- Gathers the current of 29 parallel cells at the negative end of a battery and hands it to a terminal bar. Continuous load 42 A, 1.45 A per cell.
- Datum: group centre, on the nylon face the part lies on. Cells in columns at x -17.5, 0, 17.5 (10, 9, 10 cells, 20.2 apart along y).
- Minus ends: plated steel, 1.45 mm below the face, seen through 13 mm windows.
- Terminal bar: copper, 20 mm wide, its top level with the face, centred on y -76 and starting at x 40. The joint is laser welded.
- Locating pegs 3 mm thick at (11.7, 80.8) and (-11.7, -80.8).
- A soft thermal pad, 44 × 150 mm, presses on the outside and takes the cells' heat, about 2.8 W.
- A rib at x -27 separates the next collector.
- Sense lead, 0.6 mm thick, along x at y -103.8, 3 mm below the face; welded.
- Yearly need: 30,000.

Heat and current both leave through this sheet, so it is copper, 0.3 mm thick: thin enough to weld to a cell can and to bend into tabs. It is made in a progressive die.

Each cell gets a tab 4.1 mm wide, lanced from the sheet and bent down at 45° to reach the 1.45 mm step. Its section of 1.2 mm² carries 1.45 A easily and leads heat up to the pad. About 6 mm of the tab lies flat on the cell for the laser.

The body is 51 × 197 mm and stops 1.5 mm short of the rib. At one corner a tail 42 mm wide runs to x 58, overlapping the bar by 18 mm. The tail carries the whole current: 42 A / (42 × 0.3 mm²) = 3.3 A/mm².

Two 4 mm pilot holes fit the pegs. A 6 mm tag turns down at the end nearest the tail, across the sense lead.

The part in build123d (millimetres):

```python
"""Minus collector."""

from math import radians, tan
from build123d import *

SCREW_Y = 214
CELL_L = 65
CELL_PITCH, COLUMN_PITCH, GROUP_PITCH = 20.2, 17.5, 56
GROUP_X, GROUP_Y = [52 + k * GROUP_PITCH for k in range(6)], 116
GROUP = [(column * COLUMN_PITCH, (k - (count - 1) / 2) * CELL_PITCH)
         for column, count in ((-1, 10), (0, 9), (1, 10)) for k in range(count)]
CELL_ROOM = 65.7
LIP_T = 1.1
FOIL_T = 0.3
FOIL_Z = CELL_ROOM / 2 + LIP_T
PILOT_D = 4
PLUS_PEGS, MINUS_PEGS = ([(s * 2 * COLUMN_PITCH / 3, s * row * CELL_PITCH) for s in (1, -1)] for row in (3, 4))  # the rows differ, so a minus collector does not fit on plus ends
FOIL_SIZE, FOIL_R, FOIL_NOTCH_R = (51, 197), 2, 10.5
TAB_L, TAB_W, TAB_ANGLE, TAB_STEP = 8, 4.1, 45, FOIL_Z - CELL_L / 2  # tabs and arms are drawn with sharp bends
PLUS_WINDOW_D, DISC_D, DISC_X = 11.5, 3, 1
FUSIBLE_W, FUSIBLE_R, FUSIBLE_ARC, FUSIBLE_KNEE, FUSIBLE_ANGLE = 0.4, 4.6, 240, -3.6, 30  # 25 long: carries 1.5 A, melts at about 30 A
SENSE_W, SENSE_REACH, SENSE_DROP, SENSE_R = 6, 5, 6, 0.5
TAIL_W = 42
TAIL_TO = 390
MINUS_END = {"plus": [], "minus": [(0, 0)], "sense": ((0, -FOIL_SIZE[1] / 2), 180)}
MINUS_Y = 40
UP = (Align.CENTER, Align.CENTER, Align.MIN)


def cell_places(centres):
    return [(cx + x, cy + y) for cx, cy in centres for x, y in GROUP]


def peg_places(plus, minus):
    return [(cx + x, cy + y) for centres, pegs in ((plus, PLUS_PEGS), (minus, MINUS_PEGS)) for cx, cy in centres for x, y in pegs]


def bent_strip(width, reach, drop, t, r):
    """A strip that runs along y on z = 0 and turns down; reach and drop are outside sizes."""
    with BuildPart() as strip:
        with BuildSketch(Plane.YZ) as section:
            Polygon((0, 0), (reach - t, 0), (reach - t, t - drop), (reach, t - drop), (reach, t), (0, t), align=None)
            fillet(section.vertices().sort_by_distance((reach, t))[0], r + t)
            fillet(section.vertices().sort_by_distance((reach - t, 0))[0], r)
        extrude(amount=width / 2, both=True)
    return strip.part


def foil_plan(places, whole=None):
    """The foil over groups that lie side by side, with a round notch at each group's ends but the one that stays whole."""
    with BuildSketch() as plan:
        RectangleRounded(FOIL_SIZE[0] + max(places) - min(places), FOIL_SIZE[1], FOIL_R)
        with Locations([(x, s * (SCREW_Y - GROUP_Y)) for x in places for s in (1, -1) if (x, s) != whole]):
            Circle(FOIL_NOTCH_R, mode=Mode.SUBTRACT)
    return plan.sketch


def plus_window():
    """The opening over a cell's vent, round which the fusible arm curls."""
    curl = CenterArc((0, 0), FUSIBLE_R, 180 - FUSIBLE_ARC, FUSIBLE_ARC)
    with BuildSketch() as window:
        Circle(PLUS_WINDOW_D / 2)
        SlotArc(curl, FUSIBLE_W, mode=Mode.SUBTRACT)
        with PolarLocations(FUSIBLE_R, 1, 180 - FUSIBLE_ARC):
            Rectangle(FUSIBLE_R, FUSIBLE_W, align=(Align.MIN, Align.CENTER), mode=Mode.SUBTRACT)
    return window.sketch


def joggle(root, tip, angle, width):
    """A strip of the foil that slopes down from x = root to the cell's end, and lies on it as far as x = tip."""
    knee, foot = FOIL_T / 2 * tan(radians(angle / 2)), root + TAB_STEP / tan(radians(angle))
    with BuildPart() as strip:
        with BuildSketch(Plane.XZ):
            Polygon((root - 1, FOIL_T), (root - 1, 0), (root - knee, 0), (foot - knee, -TAB_STEP), (tip, -TAB_STEP),
                    (tip, FOIL_T - TAB_STEP), (foot + knee, FOIL_T - TAB_STEP), (root + knee, FOIL_T), align=None)
        extrude(amount=width / 2, both=True)
    return strip.part


def collector(plan, plus, minus, sense):
    """Foil with a weld disc on a fusible arm at each plus end, a wide tab at each minus end, and a sense tag."""
    window = plus_window()
    with BuildPart() as foil:
        with BuildSketch():
            add(plan)
            if plus:
                with Locations(cell_places(plus)):
                    add(window, mode=Mode.SUBTRACT)
            if minus:
                with Locations(cell_places(minus)):
                    Rectangle(TAB_L, TAB_W, mode=Mode.SUBTRACT)
            with Locations(peg_places(plus, minus)):
                Circle(PILOT_D / 2, mode=Mode.SUBTRACT)
        extrude(amount=FOIL_T)
        if plus:
            with Locations(cell_places(plus)):
                add(joggle(FUSIBLE_KNEE, DISC_X, FUSIBLE_ANGLE, FUSIBLE_W))
                with Locations((DISC_X, 0, -TAB_STEP)):
                    Cylinder(DISC_D / 2, FOIL_T, align=UP)
        if minus:
            with Locations(cell_places(minus)):
                add(joggle(-TAB_L / 2, TAB_L / 2 - TAB_STEP * tan(radians(TAB_ANGLE / 2)), TAB_ANGLE, TAB_W))
        with Locations(Location(*sense)):
            add(bent_strip(SENSE_W, SENSE_REACH, SENSE_DROP, FOIL_T, SENSE_R))
    return foil.part


def end_plan(tail_y, whole=None):
    with BuildSketch() as plan:
        add(foil_plan([0], whole))
        with Locations((COLUMN_PITCH, tail_y)):
            RectangleRounded(TAIL_TO - GROUP_X[-1] - COLUMN_PITCH, TAIL_W, FOIL_R, align=(Align.MIN, Align.CENTER))
    return plan.sketch


result = collector(end_plan(MINUS_Y - GROUP_Y, (0, -1)), **MINUS_END)
```
